- Two of these stand upright in a breaker truck's tray, 11 mm apart, with a sliding interlock bar 10 mm thick and 20 mm high between them.
- Datum: y to the rear from the tray's front wall; z up from its floor.
- The pair carries a lock plate's pivot, a 10 mm pin at y 52, z 34.
- It also holds a 20 mm square bolt guide, centred at y 76.5, from z 21.5 to 71.5.
- That guide passes on up to 6 kN along y, half to each piece, and the front wall and floor must receive it.
- The front wall has an opening for the bar, 20 mm wide and up to z 21.3. Beside it the wall backs only the outer 0.5 mm of each piece, so up to that height a piece can be welded to the wall on its outer side alone.
- Room: a frame floor lies at z 40, with an opening above y 36 to 92.5.
- Indoor; fixed for life.
- 2,400 a year.

The load runs along the plate, so 5 mm S235 is enough, laser cut in one outline and welded to front wall and floor before the tray is powder coated.

The plate is 98 mm long and 37 mm high, which stays 3 mm under the frame floor. A round eye of 9.5 mm radius rises above that edge for the pivot, inside the floor's opening; its hole is 10.2 mm.

The bolt guide sits in a notch 20.2 mm wide and open at the top, so it drops in and is located for welding. Its thrust meets the notch's flank: 3 kN on 15.5 × 4.5 mm is 43 MPa. Below the notch 21.5 mm of height remain. The push acts above that section, which sees about 170 MPa at most, less what the weld to the floor takes. The land behind the notch is weaker: it is 11.4 mm wide, and a rearward push 7.75 mm above its root bends it with about 215 MPa, less what the guide's welds pass to the rest of the plate. S235 yields at 235 MPa, so it holds, with little to spare. Both pieces are the same flat blank.

The model, in OpenSCAD:

```openscad
// Bar guide. Here the front wall's face lies at y = 6 and the tray's floor at z = 10.

$fn = 96;

TRAY_T = 3;
TRAY_WALL_T = 6;
TRAY_Z0 = 7;
TRAY_FLOOR = TRAY_Z0 + TRAY_T;
BAR_GUIDE_T = 5;
BAR_GUIDE_END_Y = 104;
BAR_GUIDE_TOP_Z = 47;
BAR_GUIDE_CORNER_R = 3;
LOCK_PIVOT = [58, 44];
LOCK_EYE_R = 9.5;
LOCK_PIVOT_HOLE_D = 10.2;
CATCH_BOLT_Y = 82.5;
CATCH_GUIDE_W = 20;
CATCH_GUIDE_Z = [31.5, 81.5];

half = CATCH_GUIDE_W / 2 + 0.1;

// Side plate with its top corner rounded at the far end
module plate() {
    hull() {
        translate([TRAY_WALL_T, TRAY_FLOOR])
            square([BAR_GUIDE_END_Y - BAR_GUIDE_CORNER_R - TRAY_WALL_T, BAR_GUIDE_TOP_Z - TRAY_FLOOR]);
        translate([TRAY_WALL_T, TRAY_FLOOR])
            square([BAR_GUIDE_END_Y - TRAY_WALL_T, BAR_GUIDE_TOP_Z - BAR_GUIDE_CORNER_R - TRAY_FLOOR]);
        translate([BAR_GUIDE_END_Y - BAR_GUIDE_CORNER_R, BAR_GUIDE_TOP_Z - BAR_GUIDE_CORNER_R])
            circle(r = BAR_GUIDE_CORNER_R);
    }
}

module profile() {
    difference() {
        union() {
            plate();
            translate(LOCK_PIVOT) circle(r = LOCK_EYE_R);
        }
        // Notch for the bolt guide, open at the top
        translate([CATCH_BOLT_Y - half, CATCH_GUIDE_Z[0]])
            square([2 * half, CATCH_GUIDE_Z[1] - CATCH_GUIDE_Z[0]]);
        // Lock pivot
        translate(LOCK_PIVOT) circle(d = LOCK_PIVOT_HOLE_D);
    }
}

rotate([90, 0, 90])
    linear_extrude(height = BAR_GUIDE_T, center = true)
        profile();
```
